The first gear after the motor in a small walking toy; it turns at about 420 rpm, either way.

- Datum: the plane through the motor's axis, square to this gear's own axis.
- It is driven by a single-start acetal worm of module 0.5, 5 mm pitch diameter, whose axis lies in the datum plane, 8.5 mm from the gear's. The reduction is 24:1.
- It drives an acetal gear of 25 teeth, module 0.5, on a parallel axis 10 mm away. That gear lies 3.8 to 6.3 mm right of the datum.
- On the same neighbouring axis a 7 mm flange turns, and comes as close as 1.7 mm right of the datum.
- It runs greased on a fixed 2 mm steel pin, between a stop 1.5 mm left of the datum and a wall 7.6 mm right of it.
- When a child holds a leg, it passes on 15 mN·m.
- 200,000 a year, indoors.

Two gears on one axis are cheapest as one moulding. The worm and the next gear are acetal, so this one is PA6: unlike plastics wear each other less.

The ratio gives 24 teeth on the worm's side. The 10 mm axis distance with 25 teeth leaves 15 for the pinion. At 15 mN·m the wheel's teeth carry 15/6 = 2.5 N and the pinion's 15/3.75 = 4 N, which is little for module 0.5.

The wheel's teeth are straight, though the worm has a lead angle of 5.7°. Contact is then only a small patch, which is acceptable at 2.5 N, and the part leaves its mould without turning. They are 2.6 mm wide, so they end 1.3 mm right of the datum, or 1.5 mm when the gear has run up to the wall, and then still clear the flange by 0.2 mm.

The pinion goes on to 6.7 mm and covers the driven gear fully. A plain 4.4 mm collar runs on toward the wall. It leaves 0.2 mm of play at each end, and the bore is 2.15 mm.

The model, in build123d:

```python
"""Worm wheel. Z = 0 is the datum, and Z points to the left."""

import math
from build123d import *

DRAFT = 0.6  # degrees, on the collar
PLAY = 0.2
MODULE = 0.5
BACKLASH = 0.06
WHEEL_TEETH = 24
WHEEL_PINION = 15
GEAR_PIN = 2
WHEEL_FACE = 2.6
CLUTCH_OUT = -6.3, -3.8, -2.4, 1.9, 6  # places on the neighbouring axis; only the first is used here, the driven gear's right end
BOX_IN = 7.6


def polar(r, angle, about=(0, 0)):
    return about[0] + r * math.cos(math.radians(angle)), about[1] + r * math.sin(math.radians(angle))


def slab(face, z0, z1):
    return Solid.extrude(Pos(Z=z0) * face, (0, 0, z1 - z0))


class Pin(BasePartObject):
    """A round boss, peg or bore along Z. nose chamfers its tip; mouth flares its root, as a bore's lead-in."""

    def __init__(self, d, root, tip, mode=Mode.ADD, draft=DRAFT, nose=0, mouth=0):
        way, r = math.copysign(1, tip - root), lambda z: d / 2 + abs(tip - z) * math.tan(math.radians(draft))
        foot = [(r(root) + mouth, root)] * bool(mouth) + [(r(root + way * mouth), root + way * mouth)]
        end = [(r(tip - way * nose), tip - way * nose)] + [(d / 2 - nose, tip)] * bool(nose)
        section = Face(Wire.make_polygon([(x, 0, z) for x, z in ((0, root), *foot, *end, (0, tip))]))
        super().__init__(Solid.revolve(section, 360, Axis.Z), mode=mode)


CUT = Mode.SUBTRACT


def gear_outline(teeth, shift=0):
    """Involute teeth of 20 degrees, the first along X."""
    pressure, pitch = math.radians(20), MODULE * teeth / 2
    base, tip, root = pitch * math.cos(pressure), pitch + MODULE * (1 + min(shift, 0.2)), pitch + MODULE * (shift - 1.25)
    involute = lambda a: math.tan(a) - a
    at_pitch = (MODULE * (math.pi / 2 + 2 * shift * math.tan(pressure)) - BACKLASH) / 2 / pitch
    half = lambda r: math.degrees(at_pitch + involute(pressure) - involute(math.acos(min(base / r, 1))))
    foot, edges = max(base, root + 0.05), []
    for k in range(teeth):
        way, flank = 360 * k / teeth, (foot, (2 * foot + tip) / 3, tip)
        for side in (-1, 1):
            edges.append(Edge.make_line(polar(root, way + side * half(foot)), polar(foot, way + side * half(foot))))
            edges.append(Edge.make_three_point_arc(*(polar(r, way + side * half(r)) for r in flank)))
        edges.append(Edge.make_three_point_arc(*(polar(tip, way + t * half(tip)) for t in (-1, 0, 1))))
        edges.append(Edge.make_three_point_arc(*(polar(root, way + t) for t in (half(foot), 180 / teeth, 360 / teeth - half(foot)))))
    return Face(Wire(edges))


with BuildPart() as wheel:
    add(slab(gear_outline(WHEEL_TEETH), -WHEEL_FACE / 2, WHEEL_FACE / 2))
    add(slab(gear_outline(WHEEL_PINION), CLUTCH_OUT[0] - 0.4, -WHEEL_FACE / 2))
    Pin(4.4, CLUTCH_OUT[0] - 0.4, PLAY - BOX_IN)
    Pin(GEAR_PIN + 0.15, -BOX_IN, BOX_IN, CUT, draft=0)

result = wheel.part
```
